Four of these hold a hot aluminium heater body of under 0.5 kg inside a plastic housing and keep the two apart. Each sits on a round lug, 5 mm across, that points sideways. Measured from the lug's end face, the housing's side wall is 3.4 mm further out, and the body's end plate begins 13.2 mm back. A pair of housing ribs, 1.6 mm thick, closes round the spacer in an 8.4 mm circle centred 5.2 mm back. The lug runs at about 130 °C and moves 0.2 mm toward the wall as the body warms; storage goes down to -45 °C. The yearly need is 80,000.

Heat of 130 °C and cold of -45 °C together point to silicone, here at 70 Shore A and post-cured. It is moulded as a plain cap, parted at its mouth.

The 4.8 mm bore grips the 5 mm lug, so the cap stays on while the body is lowered into the housing. The outside is 9 mm, which the 8.4 mm ribs squeeze by 0.3 mm a side, so the body can't rattle.

The closed end is 3.7 mm thick in a 3.4 mm gap. With the lug's 0.2 mm of growth it is squeezed by 0.5 mm, or 14 %, which soft rubber takes without loading the wall much. The cap reaches 10.3 mm along the lug, well past the ribs, and stops short of the end plate. Its closed end is rounded at 2 mm.

CAD program (OpenSCAD, mm):

```openscad
// Spacer. A rubber cap that grips its lug.
// z = 0 is the outside of the closed end, and the mouth is at the top.
// The lug's end face rests on the bore's floor, at z = SPACER_END.

$fn = 96;

SPACER_D = 9;
SPACER_HOLE = 4.8;
SPACER_L = 14;
SPACER_END = 3.7;
SPACER_R = 2;

eps = 0.01;

// Upright cylinder on z = 0 with its bottom edge rounded
module rounded_cylinder(d, h, r) {
    steps = $fn / 4;
    rotate_extrude()
        polygon(concat(
            [[0, 0]],
            [for (i = [0 : steps])
                let (a = -90 + 90 * i / steps)
                [d / 2 - r + r * cos(a), r + r * sin(a)]],
            [[d / 2, h], [0, h]]
        ));
}

difference() {
    rounded_cylinder(SPACER_D, SPACER_L, SPACER_R);
    translate([0, 0, SPACER_END])
        cylinder(d = SPACER_HOLE, h = SPACER_L - SPACER_END + eps);
}
```
